A small depth camera looks out of the nose of a warehouse robot. This part holds it on a level 3 mm steel deck, under which a lidar hangs. Datum: the deck's top face, the robot's middle plane and the camera's vertical back face.

- Camera: 75 g, 90 wide, 25 high; two M3 threads in its back, 45 mm apart, 21 mm above the deck.
- Lidar: two M4 threads under the deck, 17 mm behind the camera's back and 36 mm apart. Their screws come from above and may hold this part too.
- Posts of 12 mm diameter stand 42 mm to each side, 11 mm behind the camera's back.
- A cable bush, 15 mm across, is centred 33 mm behind the camera's back.
- The cover's ceiling is 43 mm above the deck.
- The camera must keep its aim over floor joints, indoors.
- 150 a year.

The camera needs a vertical face and the deck offers a horizontal one, so an angle with one fold does the job. I cut it from 3 mm S235, fold it and zinc plate it; with 75 g to carry, stiffness is ample.

The foot uses the lidar's two screws, so the deck needs no more holes. It is 24 mm long, which ends it 1.5 mm short of the cable bush and still leaves the M4 heads clear of the bend. The width is 60 mm: the posts leave 72 mm between them, so there is 6 mm on each side.

The upright ends 29 mm above the deck, 8 mm over the camera's screws and 14 mm under the ceiling. Holes of 3.4 and 4.5 mm leave a little play, with which the camera is set square before the screws are tightened.

The model, in CadQuery:

```python
"""Camera bracket. An angle on the deck that carries the depth camera; its foot's two screws go on into the lidar.

x points to the nose, y to the left, z up; the origin is on the floor between the robot's drive wheels.
The deck's top face is at z = 258, the camera's back at x = 355 and the robot's middle plane at y = 0.
"""

import cadquery as cq

SLOT_Z = (210, 255)
LIDAR_X = 343
LIDAR_HOLES = [(-5, 18), (-5, -18)]
CAMERA_X = 355
CAMERA_Z = 279
CAMERA_HOLES = 45
CAMERA_FOOT = (24, 60)
PLATE_T = 3
CLEAR = {3: 3.4, 4: 4.5, 5: 5.5, 6: 6.6, 8: 9}  # ISO 273 medium

LIDAR_SCREWS = [(LIDAR_X + x, y) for x, y in LIDAR_HOLES]
STAY_Z = SLOT_Z[1] + PLATE_T

t, (long, wide) = PLATE_T, CAMERA_FOOT

# bent to an inside radius of one thickness
bracket = (
    cq.Workplane("XZ")
    .moveTo(CAMERA_X - long, STAY_Z)
    .lineTo(CAMERA_X - 2 * t, STAY_Z)
    .tangentArcPoint((CAMERA_X, STAY_Z + 2 * t), relative=False)
    .lineTo(CAMERA_X, CAMERA_Z + 8)
    .lineTo(CAMERA_X - t, CAMERA_Z + 8)
    .lineTo(CAMERA_X - t, STAY_Z + 2 * t)
    .tangentArcPoint((CAMERA_X - 2 * t, STAY_Z + t), relative=False)
    .lineTo(CAMERA_X - long, STAY_Z + t)
    .close()
    .extrude(wide / 2, both=True)
)

lidar_bores = (
    cq.Workplane("XY", origin=(0, 0, STAY_Z))
    .pushPoints(LIDAR_SCREWS)
    .circle(CLEAR[4] / 2)
    .extrude(t)
)
camera_bores = (
    cq.Workplane("YZ", origin=(CAMERA_X, 0, 0))
    .pushPoints([(-CAMERA_HOLES / 2, CAMERA_Z), (CAMERA_HOLES / 2, CAMERA_Z)])
    .circle(CLEAR[3] / 2)
    .extrude(-t)
)

result = bracket.cut(lidar_bores).cut(camera_bores)
```
